A lidar in a robot's foot looks out through a slot round the front skirt. This part closes the slot's inside, hides the works and holds two light lenses.

Coordinates in mm: x across, y rearward from the axle, z from the floor.

1. Slot in the skirt: z 166 to 194, ending at y = -54 on each side. Skirt's inside: half width about 246.
2. Steel deck above, underside at z = 197, with M4 threads at (±40, -116) and (±231, -36). Each screw has a steel sleeve, 6 outside and 2.5 long, with an 11 flange.
3. Lidar dome: 56 diameter at (0, -180), entering from below. It must see at least 25 degrees behind square on each side.
4. Two lenses, 134.4 x 27, face forward, one on each side.
5. No load but its own weight; indoor use; 1,000 a year.

The part is a floor and a back wall, with the deck serving as roof. It is moulded in dark PC-ABS, 2.5 mm thick.

The floor's top lies at z = 166, level with the slot's lower edge. It stops about 1 mm short of the skirt and has a 60 mm hole for the 56 mm dome. The back wall is a V with its point at y = -146, just behind the dome. Its wings fall back by 22 degrees, so the lidar sees about 27 degrees behind square before the slot's end cuts the view.

Each wing has a lens opening that is open at the top. The mould can then form it without a slide, and the deck closes it. The wall leans by 1.5 degrees for the same vertical draw.

Four ears behind the wall meet the deck. The outer two are 462 mm apart, where a shrinkage error of 0.1 per cent is already 0.46 mm. So the holes are 7.2 mm round 6 mm sleeves, which gives the plastic room to move while the steel takes the screws' clamping force. The ears must also be thinner than the sleeves are long: at 2.5 mm, an ear moulded 0.1 mm too thick would be pinched under its flange and couldn't move. So they are 2.3 mm thick, give or take 0.1 mm, and their tops are level with the wall's. That leaves 0.1 to 0.3 mm of play, by which the liner hangs below the deck.

The model, in FreeCAD:

```python
"""Slot liner."""

import math

import FreeCAD as App
import Part
from FreeCAD import Vector

FULLNESS = 2.95  # the plan is a rounded square: 2 would be a circle
SIDE_DRAFT = 2.6
BOND = 0.1  # glue line
LENS_W = 135
LENS_H = 27
LENS_S = 160
TRAY_Z, TRAY_WALL, TRAY_A, TRAY_APEX, TRAY_ANGLE, TRAY_DRAFT = 166, 2.5, (245, 243.5), -146, 22, 1.5
TRAY_TAB, TRAY_EARS = (16, 40), ((40, -116), (-40, -116), (231, -36), (-231, -36))
EAR_SLEEVE = (4.5, 6)
EAR_PLAY = 1.2
EAR_T = 2.3  # less than the sleeves' length, so that their flanges don't pinch the ears
DECK_Z = 197
LIDAR_Y = -180
LIDAR_DOME = 56
SIDES = (1, -1)


def sin(angle):
    return math.sin(math.radians(angle))


def cos(angle):
    return math.cos(math.radians(angle))


def tan(angle):
    return math.tan(math.radians(angle))


def half_ring(z, a, b):
    """The front half of a rounded square, closed across y = 0."""
    def spot(angle):
        reach = (abs(cos(angle)) ** FULLNESS + abs(sin(angle)) ** FULLNESS) ** (-1 / FULLNESS)
        y = -b * reach * sin(angle)
        return Vector((a + y * tan(SIDE_DRAFT)) * reach * cos(angle), y, z)

    points = [spot(angle) for angle in range(0, 181, 10)]
    ways = [Vector(-sin(SIDE_DRAFT), side * cos(SIDE_DRAFT), 0) * (b * math.radians(10)) for side in (-1, 1)]
    last = len(points) - 1
    poles = [points[0], points[0] + ways[0] * (1 / 3)] + points[1:-1] + [points[-1] - ways[1] * (1 / 3), points[-1]]
    arch = Part.BSplineCurve()
    arch.buildFromPolesMultsKnots(poles, [4] + [1] * (last - 1) + [4], [float(i) for i in range(last + 1)], False, 3)
    # Shift the inner poles until the curve runs through the points; the end poles hold its end tangents
    for _ in range(60):
        misses = [point - arch.value(float(i)) for i, point in enumerate(points)]
        for i in range(1, last):
            arch.setPole(i + 2, arch.getPole(i + 2) + misses[i])
    return Part.Wire([arch.toShape(), Part.makeLine(points[-1], points[0])])


def holes(places, d, depth=12):
    """Holes into the faces that the places look out of."""
    return [Part.makeCylinder(d / 2, depth + 0.5, Vector(0, 0, -depth)).transformed(place.toMatrix()) for place in places]


FLIP = App.Rotation(Vector(1, 0, 0), 180)
LENS_SEATS = [
    App.Placement(
        Vector(0, TRAY_APEX, TRAY_Z),
        App.Rotation(Vector(0, 0, 1), side * TRAY_ANGLE) * App.Rotation(Vector(1, 0, 0), -90 - TRAY_DRAFT),
    )
    * App.Placement(Vector(side * LENS_S, -LENS_H / 2 - 3, TRAY_WALL + BOND), App.Rotation())
    for side in SIDES
]
TRAY_SCREWS = [App.Placement(Vector(x, y, DECK_Z - TRAY_WALL), FLIP) for x, y in TRAY_EARS]


def tray_behind(offset, z):
    """The plan of all that lies behind the liner's V wall."""
    apex = TRAY_APEX + offset / cos(TRAY_ANGLE)
    wing = apex + 300 * tan(TRAY_ANGLE)
    corners = [(0, apex), (300, wing), (300, 50), (-300, 50), (-300, wing), (0, apex)]
    return Part.makePolygon([Vector(x, y, z) for x, y in corners])


def tray_wedge(offset, z0, z1):
    """What lies behind a face of that wall, which leans back for the mould."""
    return Part.makeLoft([tray_behind(offset + (z - TRAY_Z) * tan(TRAY_DRAFT), z) for z in (z0, z1)], True, True)


low = TRAY_Z - TRAY_WALL
liner = Part.makeLoft([half_ring(z, size, size) for z, size in ((low, TRAY_A[0]), (DECK_Z, TRAY_A[1]))], True, True)
liner = liner.cut(tray_wedge(TRAY_WALL, low - 1, DECK_Z + 1))
front = Part.makeBox(560, 560, 40, Vector(-280, -280, TRAY_Z))
liner = liner.cut(front.cut(tray_wedge(0, TRAY_Z - 1, DECK_Z + 20)))

behind = tray_wedge(TRAY_WALL / 2, low, DECK_Z + 1)
tabs = []
for x, y in TRAY_EARS:
    corner = Vector(x - TRAY_TAB[0] / 2, y + TRAY_TAB[0] / 2 - TRAY_TAB[1], DECK_Z - EAR_T)
    tab = Part.makeBox(TRAY_TAB[0], TRAY_TAB[1], EAR_T, corner)
    tab = tab.makeFillet(4, [e for e in tab.Edges if e.BoundBox.ZLength > EAR_T / 2])
    tabs.append(tab.common(behind))
liner = liner.multiFuse(tabs).removeSplitter()

sill = LENS_H / 2 + BOND
outline = [(LENS_W / 2, sill), (-LENS_W / 2, sill), (-LENS_W / 2 - 1, -LENS_H), (LENS_W / 2 + 1, -LENS_H), (LENS_W / 2, sill)]
window = Part.Face(Part.makePolygon([Vector(x, y, -2 * TRAY_WALL) for x, y in outline])).extrude(Vector(0, 0, 4 * TRAY_WALL))
for seat in LENS_SEATS:
    liner = liner.cut(window.transformed(seat.toMatrix()))

lidar = App.Placement(Vector(0, LIDAR_Y, TRAY_Z), App.Rotation())
for hole in holes([lidar], LIDAR_DOME + 4) + holes(TRAY_SCREWS, EAR_SLEEVE[1] + EAR_PLAY, TRAY_WALL):
    liner = liner.cut(hole)

result = liner.removeSplitter()
Part.show(result)
```
